One sheet of a servo motor's stator; the sheets make a stack 89.6 mm long. All sizes are about the shaft axis.
- Housing: bored 98.0 mm over the front half, where the stack is shrunk in with 0.1 mm of interference, and 98.2 mm over the rear half, where it is bonded.
- Rotor: 56.6 mm outside, eight poles, 3,000 rpm, so the field alternates at 200 Hz.
- Twelve coils, one to a tooth; each tooth carries about 0.95 mWb at its peak.
- Each slot takes 62 passes of 1.16 mm wire and a 0.35 mm film lining. A 2.4 mm winding needle enters from the bore.
- The stack must be joined before winding, without seams standing out of its round outside, and clocked on a key while the housing goes on.
- Needed: 2.56 million a year, 256 to a motor.

256 sheets in 89.6 mm makes each 0.35 mm thick, which suits 200 Hz because eddy loss rises with thickness squared. At 2.56 million a year a progressive carbide die is the obvious tool, and M270-35A is a low-loss grade.

The outside is 98.1 mm for the shrink fit. A 58 mm bore leaves 0.7 mm to the rotor. Parallel teeth 7 mm wide carry 0.00095 / (0.007 × 0.0896) = 1.5 T, below hard saturation. Slots run from 30.8 to 44.5 mm radius, leaving about 4 mm of yoke at their outer corners, which carries half a tooth's flux. The 3 mm slot mouth passes the 2.4 mm needle.

Four notches, 3 mm wide and about 1.5 mm deep, sit in the back behind teeth. Three take the weld seams below the round surface, and the fourth runs on the fixture's key.

CAD program (build123d, mm):

```python
"""Stator lamination."""

import math
from build123d import *

STATOR_D = 98
TEETH, STATOR_BORE, TOOTH_W, SLOT_FROM, SLOT_TO, SLOT_MOUTH, SLOT_CORNER = 12, 58, 7, 30.8, 44.5, 3, 0.6
SHEET_T = 0.35
SHRINK_FIT = 0.1
SEAM_ANGLES, BACK_NOTCH_W, BACK_NOTCH_DEPTH = (30, 150, 270), 3, 1.5


def tan(degrees):
    return math.tan(math.radians(degrees))


TOP = 90


def outline(points, plane=Plane.XZ):
    """A closed sketch through the points; a third number rounds that corner."""
    with BuildSketch(plane) as sketch:
        Polygon(*[p[:2] for p in points], align=None)
        for x, y, *corner in points:
            if corner:
                fillet(sketch.vertices().sort_by_distance((x, y, 0))[0], corner[0])
    return sketch.sketch


def slot_corners(inset=0):
    """A slot between two parallel-sided teeth, lying along x, as (x, y, corner radius)."""
    half = 180 / TEETH
    side = [(x, x * tan(half) - (TOOTH_W / 2 + inset) / math.cos(math.radians(half))) for x in (SLOT_FROM + inset, SLOT_TO - inset)]
    return [(x, -y, SLOT_CORNER - inset) for x, y in side] + [(x, y, SLOT_CORNER - inset) for x, y in side[::-1]]


def slot_section():
    with BuildSketch() as slot:
        add(outline(slot_corners(), Plane.XY))
        with Locations((SLOT_FROM - 1, 0)):
            Rectangle(2 * SLOT_MOUTH, SLOT_MOUTH)
    return slot.sketch


NOTCH_FLOOR, NOTCH_HALF = STATOR_D / 2 - BACK_NOTCH_DEPTH, BACK_NOTCH_W / 2
BACK_NOTCH = [(STATOR_D / 2 + 0.4, NOTCH_HALF, 0.3), (NOTCH_FLOOR, NOTCH_HALF, 0.4), (NOTCH_FLOOR, -NOTCH_HALF, 0.4),
              (STATOR_D / 2 + 0.4, -NOTCH_HALF, 0.3)]
NOTCH_ANGLES = (*SEAM_ANGLES, TOP)

with BuildPart() as sheet:
    with BuildSketch():
        Circle((STATOR_D + SHRINK_FIT) / 2)
        Circle(STATOR_BORE / 2, mode=Mode.SUBTRACT)
        with PolarLocations(0, TEETH, 180 / TEETH):
            add(slot_section(), mode=Mode.SUBTRACT)
        with Locations(*[Rot(0, 0, angle) for angle in NOTCH_ANGLES]):
            add(outline(BACK_NOTCH, Plane.XY), mode=Mode.SUBTRACT)
    extrude(amount=SHEET_T)

result = sheet.part
```
